Frame and screen of a shielded RJ45 keystone jack; 500,000 a year, indoors. x, y from the cable axis, z back from the face.

- Panel: 1.6 mm sheet, front at z 8.2; cut-out 14.7 (y) × 19.2 (x); face 14.5 × 16.
- Plug: IEC 60603-7, latch shoulders at z 2.4, 75 N pull.
- Two wings: pivots Ø1.7 at x ±7.5, z 15, from y ±6.1 outward, inserted from inside; side walls inside y ±7.41; shut stop z 15.8; one opens 128°, one 94°.
- Board: underside z 11.2, 12.8 × 11.6, ears to y ±6.4 within x ±3; elsewhere clear of metal.
- Contact holder: x -6.9 to 0.35, y ±5.45, from z 1.1.
- Housing: barbs to y ±6.92, x ±2, z 13.3 to 13.5. Its plastic panel latch, at x -10.4 to -11.5, has a 3.5 wide fork ending at z 13.3; 34 N pull.
- Earthing strip, 0.2 thick: round the -x side and flanks, holes Ø1.1 at x -0.4, z 6.9. Two tabs, x -0.6 to 2.1, turn round the front edge into the socket, to z 5.4, and press on the plug's shell; a 3 wide finger from the -x side presses on the panel's back.

The frame needs a socket, hinge seats, panel stops and a screen in one piece, so it is die-cast in zinc and nickel plated. Cores from front and rear form the rooms.

- The hook is 1.6 deep, with its shoulder at z 8.2. The cheeks' feet stop the panel at z 10, which leaves 0.2 of play.
- The pivot seats are Ø1.85 and open inward, so the wings go in from inside.
- Two ledges carry the board's ears. The end walls stand 0.55 clear of the board.
- Slots of 4.8 × 0.9 in the cheeks take the housing's barbs.
- A 3 wide horn takes the latch's 34 N: its 1.65 deep root sees 34 × 2.9 / 1.36 = 73 MPa.
- Four pips reach y ±7.45, 0.04 into the wings' side walls, and so earth them.
- The strip lies flush in a 0.2 recess under two staked heads of Ø1.4.
- Pockets thin the solid corners beside the plug's latch.

The part in CadQuery (millimetres):

```python
"""Body."""

from math import cos, radians, sin, tan
import cadquery as cq

SIDES = (1, -1)
CAST_DRAFT, MOULD_DRAFT = 1, 0.6
PLAY = 0.1
CORNER_R = 0.4
NOSE_X, NOSE_Y, NOSE_R = 8, 7.25, 0.45
PANEL_FRONT, PANEL_BACK = 8.2, 10
HOOK_Y, HOOK = 3, [(NOSE_X, 6), (9.6, 7.6), (9.6, PANEL_FRONT), (NOSE_X, PANEL_FRONT)]  # fixed hook, deeper than the latch can give
SOCKET_X, SOCKET_Y, SOCKET_DEPTH = 3.5, 6.05, 8.6
WIDE_SLOT_X, WIDE_SLOT_Y, NARROW_SLOT_X, NARROW_SLOT_Y, CATCH_Z = 5.1, 3.15, 6.5, 2.03, 2.4
RIM_Z, CREST_X, CREST_Z = 14, 4.4, 15.6
CHEEK_Y, CHEEK_Z, CHEEK_FOOT_X, CHEEK_TIP = 8.15, 15.8, 6, (-7.8, 10.4)
SLOT_X, SLOT_Z = 2.4, (12.8, 13.7)
ROOM_X, ROOM_Y, ROOM_FLOOR, LEDGE_X, LEDGE_Y = 6.7, 6.5, 10, 3, 5.9  # the board's room, and its ledges, 1.4 or more from live metal
AIR_X, AIR_Y = 6.95, 5.85  # the end walls stand clear of the board
BAY_X, BAY_Y, FRONT_WALL = 0.4, 5.5, 1  # the holder's bay
NOSE_ROOM_Y = 3.4  # room for the plug's latch
CORING_X, CORING_Y, CORING_Z = (4.4, 6.5), (4.1, 5.8), 4.5  # pockets in the thick corners
KNUCKLE_Z, STEP_X, STEP_Z = (12.4, 17.9), 9.3, 13.5
KNUCKLE = [(ROOM_X, KNUCKLE_Z[0]), (STEP_X, KNUCKLE_Z[0]), (STEP_X, STEP_Z), (9.6, 14.4), (8.7, 16.2), (8.7, 17.4), (8.3, KNUCKLE_Z[1]), (ROOM_X, KNUCKLE_Z[1])]
STOP_X = 10.1  # stops for the open prong wing
LATCH_GAP_Y, LATCH_GAP_Z = 5.2, 17.15  # where the panel latch passes
HORN_Y, HORN = 1.5, [(-NOSE_X, 11.5), (-11.5, 12.4), (-11.5, 13.1), (-NOSE_X, 13.15)]  # it takes the latch's pull in line with the panel's edge
PIVOT_X = 7.5
PIVOT_Z = 15
PIVOT_Y = 6.1
SEAT_D = 1.85
PIP_X, PIP = 3.8, [(NOSE_Y, 14.3), (7.45, 14.3), (7.45, 15.25), (NOSE_Y, CREST_Z)]  # four pips spread the shut wings' side walls and earth them
CATCH_OPEN = 128
BACK_X = 9.9
SHIELD_T = 0.2
SHIELD_GAPS = (0.25, 0.07)
BAND_Z, TAB_X, BAND_R = (5.5, 9.35), (-0.6, 2.1), 1.9
POST_X = -0.4
POST_Z = 6.9
POST_D = 0.95
POST_PROUD = 0.43
HEAD_D, HEAD_TAPER, DIMPLE_D, DIMPLE_DEEP = 1.4, 30, 1.5, 0.25
GROOVE_Y, GROOVE_Z, GROOVE_FRONT = 6.45, 5.6, 0.5  # grooves for the earthing strip's tabs
FINGER_Y = 1.5  # a finger reaches through the latch and presses on the panel's back to earth the jack
BOARD_Z = 11.2


def pad(xs, ys, z0, z1, taper=0, radius=0):
    """A rectangle at z0, extruded to z1."""
    base = cq.Workplane("XY", origin=(sum(xs) / 2, sum(ys) / 2, z0))
    width, height = abs(xs[1] - xs[0]), abs(ys[1] - ys[0])
    if not radius:
        return base.rect(width, height).extrude(z1 - z0, taper=taper)
    inset = abs(z1 - z0) * tan(radians(taper))
    start, end = (
        cq.Sketch().rect(width - 2 * d, height - 2 * d).vertices().fillet(radius - d).reset()
        for d in (0, inset)
    )
    return base.placeSketch(start, end.moved(cq.Location(cq.Vector(0, 0, z1 - z0)))).loft()


def outline(points):
    """A face through (u, v) corners; a third number rounds that corner."""
    face = cq.Sketch().polygon([p[:2] for p in points + points[:1]])
    for u, v, radius in (p for p in points if len(p) > 2):
        face = face.vertices(cq.NearestToPointSelector((u, v, 0))).fillet(radius).reset()
    return face


def profile(points, y0, y1):
    """An outline in x and z, extruded from y0 to y1."""
    return cq.Workplane("XZ", origin=(0, y0, 0)).placeSketch(outline(points)).extrude(y0 - y1)


def plan(half, z0, z1):
    """An outline in x and y, mirrored about the x axis and extruded from z0 to z1."""
    whole = half + [(x, -y, *r) for x, y, *r in reversed(half)]
    return cq.Workplane("XY", origin=(0, 0, z0)).placeSketch(outline(whole)).extrude(z1 - z0)


def both(size):
    return -size, size


def flipped(points, side=-1):
    return [(side * x, *rest) for x, *rest in points]


def band(inner=0, outer=0):
    """The earthing strip's L on each flank, widened at its inner and outer edge."""
    (x0, x1), (z0, z1) = TAB_X, BAND_Z
    return [(-NOSE_X - 1, z0 - inner), (x0 - inner, z0 - inner, BAND_R - inner), (x0 - inner, -1), (x1 + outer, -1), (x1 + outer, z1 + outer, BAND_R + outer), (-NOSE_X - 1, z1 + outer)]


def flank(side, depth):
    """A workplane at the staking post, that far under the flank, facing outward."""
    return cq.Workplane(cq.Plane((POST_X, side * (NOSE_Y - depth), POST_Z), (1, 0, 0), (0, side, 0)))


def frustum(side, depth, r0, r1):
    """A cone as high as the dimple is deep, its foot that far under the flank."""
    return flank(side, depth).circle(r0).workplane(offset=DIMPLE_DEEP).circle(r1).loft()


def socket():
    """The room that the plug takes, with its latch slots and the grooves of the earthing strip's tabs."""
    return (
        pad(both(SOCKET_X), both(SOCKET_Y), 0, SOCKET_DEPTH, MOULD_DRAFT)
        .union(pad((0, WIDE_SLOT_X), both(WIDE_SLOT_Y), 0, CATCH_Z))
        .union(pad((0, NARROW_SLOT_X), both(NARROW_SLOT_Y), 0, CATCH_Z))
        .union(pad((TAB_X[0] - SHIELD_GAPS[0], TAB_X[1] + SHIELD_GAPS[1]), both(GROOVE_Y), 0, GROOVE_Z, MOULD_DRAFT))
    )


def pivot_seats(side):
    """Two seats in one flank, open toward the middle, where the housing's legs shut them."""
    plane = cq.Plane((0, side * (PIVOT_Y - PLAY), PIVOT_Z), (1, 0, 0), (0, side, 0))
    depth = NOSE_Y - PIVOT_Y + PLAY
    middle = cq.Workplane(plane).rect(2 * (ROOM_X - CORNER_R), 2 * SEAT_D).extrude(depth)
    return cq.Workplane(plane).slot2D(2 * PIVOT_X + SEAT_D, SEAT_D).extrude(depth).cut(middle)


staked = True

# The cheeks' feet stop the panel, and the open catch wing lies on their slope.
a, reach = radians(CATCH_OPEN), BACK_X - PIVOT_X
ridge_x = PIVOT_X + ((CHEEK_Z - PIVOT_Z) * sin(a) + reach) / cos(a)
eave_z = PIVOT_Z + ((NOSE_X - PIVOT_X) * cos(a) - reach) / sin(a)
arch = [(SLOT_X, SLOT_Z[0]), (CHEEK_FOOT_X, PANEL_BACK)]
cheek = [*arch, (NOSE_X, PANEL_BACK, CORNER_R), (NOSE_X, eave_z), (ridge_x, CHEEK_Z), (-ridge_x, CHEEK_Z),
         CHEEK_TIP, (CHEEK_TIP[0], PANEL_BACK), *flipped(arch[::-1])]
ramp = [(NOSE_Y, PANEL_BACK), (CHEEK_Y - PLAY, SLOT_Z[0]), (NOSE_Y, SLOT_Z[0])]
ramps = (
    cq.Workplane("YZ")
    .placeSketch(outline(ramp), outline(flipped(ramp)))
    .extrude(CHEEK_FOOT_X, both=True)
    .intersect(profile(arch + flipped(arch[::-1]), *both(CHEEK_Y)))
)
shield_seat = (
    profile(band(*SHIELD_GAPS), *both(NOSE_Y))
    .cut(plan([(SHIELD_T - NOSE_X, NOSE_Y - SHIELD_T, NOSE_R), (NOSE_X, NOSE_Y - SHIELD_T)], GROOVE_FRONT, RIM_Z))
    .union(pad((-NOSE_X, SHIELD_T - NOSE_X), both(FINGER_Y + PLAY), BAND_Z[1], PANEL_BACK + SHIELD_T))
)

body = (
    plan([(-NOSE_X, NOSE_Y, NOSE_R), (NOSE_X, NOSE_Y, NOSE_R)], 0, PANEL_BACK)
    .union(pad(both(NOSE_X), both(NOSE_Y), PANEL_BACK, RIM_Z))
    .union(pad(both(CREST_X), both(NOSE_Y), RIM_Z, CREST_Z))
)
for s in SIDES:
    body = body.union(profile(flipped(KNUCKLE, s), *both(NOSE_Y)))
    body = body.union(profile(cheek, s * NOSE_Y, s * CHEEK_Y))
for x in (PIP_X, -CREST_X):
    pips = cq.Workplane("YZ", origin=(x, 0, 0)).placeSketch(outline(PIP), outline(flipped(PIP)))
    body = body.union(pips.extrude(CREST_X - PIP_X))
body = (
    body.union(ramps)
    .union(pad((-STOP_X, -NOSE_X), both(NOSE_Y), KNUCKLE_Z[0], STEP_Z))
    .union(profile(HOOK, *both(HOOK_Y)))
    # way for the panel latch, and the slots that the housing snaps into
    .cut(pad((-STOP_X, -NOSE_X), both(LATCH_GAP_Y), *KNUCKLE_Z))
    .cut(pad((-NOSE_X, 0), both(LATCH_GAP_Y), LATCH_GAP_Z, KNUCKLE_Z[1]))
    .cut(pad(both(SLOT_X), both(CHEEK_Y), *SLOT_Z))
    .union(profile(HORN, *both(HORN_Y)))
)
# rooms, cored from the rear
for x, y in ((ROOM_X, ROOM_Y), (AIR_X, AIR_Y)):
    body = body.cut(pad(both(x), both(y), ROOM_FLOOR, KNUCKLE_Z[1], -CAST_DRAFT, CORNER_R / 2))
for s in SIDES:
    body = body.union(pad(both(LEDGE_X), (s * LEDGE_Y, s * (ROOM_Y + PLAY)), ROOM_FLOOR, BOARD_Z, CAST_DRAFT))
for xs, y, floor in (((-AIR_X, BAY_X), BAY_Y, FRONT_WALL), ((0, ROOM_X), NOSE_ROOM_Y, CATCH_Z)):
    body = body.cut(pad(xs, both(y), ROOM_FLOOR, floor, CAST_DRAFT, CORNER_R))
body = body.cut(socket()).cut(shield_seat)
for s in SIDES:
    body = body.cut(pad(CORING_X, [s * y for y in CORING_Y], ROOM_FLOOR, CORING_Z, 2 * CAST_DRAFT, 1.5 * CORNER_R))
    body = body.cut(pivot_seats(s))
    # staking post
    dimple_r = (DIMPLE_D + PLAY) / 2
    body = body.cut(frustum(s, SHIELD_T + DIMPLE_DEEP, dimple_r, dimple_r + DIMPLE_DEEP))
    post = flank(s, SHIELD_T + DIMPLE_DEEP).circle(POST_D / 2)
    body = body.union(post.extrude(SHIELD_T if staked else SHIELD_T + POST_PROUD))
    if staked:
        body = body.union(frustum(s, DIMPLE_DEEP, HEAD_D / 2, HEAD_D / 2 - DIMPLE_DEEP * tan(radians(HEAD_TAPER))))

result = body
```
